Four over-centre latches hold a fireplace door shut, so we need 12,000 hand levers a year.

Take the pivot axis as datum, with the latch closed: y to the rear, z away from the mounting face, which is at z -16.

- The lever straddles a base 46 mm wide that ends at y 22. In the lever's path the base rises up to 26 mm from the axis.
- Pivot pin: 5 mm.
- The lever carries a second 5 mm pin at y 17.1, z -5.6. Two springs, 14 mm outside, hook on it at x ±38 and run forward past the pivot. Together they pull 85 N, at most 165 N.
- The pivot pin's head and clip need room between lever and springs.

The lever swings 120 degrees forward to open; the second pin stops it on the base at both ends. Closing takes up to 0.63 N·m. A finger should need no more than 30 N. The place is warm and dry.

A U-shaped lever loads both ends of the pins evenly, so I fold two arms down from one thumb plate. It is 2 mm DC01, zinc plated. With two parallel bends and 12,000 a year it suits a progressive die, and a 4 mm hole in the thumb plate takes the die's pilot.

The arms are 46.6 mm apart inside, which leaves 0.3 mm of play on each side of the base. Outside they measure 50.6 mm, so 5.7 mm remains to each spring for the pivot's head and clip. Both pins run in 5.3 mm holes.

The thumb plate lies from y 38 to 60. It is behind the base when closed and swings clear of it when thrown. At its middle, 49 mm from the pivot, 0.63 N·m takes 13 N; even at the near edge it is 17 N. The arms deepen from the pivot to the second pin, where the springs pull, and their corners are rounded for the hand and the die.

The part in CadQuery (millimetres):

```python
"""Latch lever. Here z starts at the mounting face, so the pivot axis is at y 0, z 16."""

from math import cos, radians, sin
import cadquery as cq

BRACKET_T = 2
LATCH_W = 46
PIVOT_H = 16
PIN_HOLE = 5.3
LATCH_PLAY = 0.3
LEVER_HALF = LATCH_W / 2 + LATCH_PLAY + BRACKET_T
CRANK_R = 18
CRANK_DOWN = 18
CRANK = (CRANK_R * cos(radians(CRANK_DOWN)), PIVOT_H - CRANK_R * sin(radians(CRANK_DOWN)))  # y, z

top, pad, tip = PIVOT_H + 11, 38, 60
# y, z and corner radius
arm = [
    (tip, top - 11, 3),
    (CRANK[0] + 3, CRANK[1] - 6, 5),
    (-6, PIVOT_H - 7, 5),
    (-6, PIVOT_H + 6, 5),
    (pad, PIVOT_H + 5, 1),
]

# The side outline across the full width, with its corners rounded
part = (
    cq.Workplane("YZ")
    .polyline([(pad, top), (tip, top)] + [(y, z) for y, z, r in arm])
    .close()
    .extrude(LEVER_HALF, both=True)
)
for y, z, r in arm:
    part = part.edges("|X").edges(cq.selectors.NearestToPointSelector((0, y, z))).fillet(r)

# Outside of the bends between thumb and arms
part = part.edges("|Y and >Z").fillet(2 * BRACKET_T)

# Hollow between the arms, under the thumb
inside = (
    cq.Workplane("XY", origin=(0, tip / 2, 0))
    .box(2 * (LEVER_HALF - BRACKET_T), 2 * tip, top - BRACKET_T, centered=(True, True, False))
    .edges("|Y and >Z")
    .fillet(BRACKET_T)
)
part = part.cut(inside)

# Pivot and crank pin holes
pins = (
    cq.Workplane("YZ")
    .pushPoints([(0, PIVOT_H), CRANK])
    .circle(PIN_HOLE / 2)
    .extrude(LATCH_W, both=True)
)
part = part.cut(pins)

# Hole in the thumb
thumb_hole = (
    cq.Workplane("XY", origin=(0, (pad + tip) / 2, top))
    .circle(4 / 2)
    .extrude(4, both=True)
)

result = part.cut(thumb_hole)
```
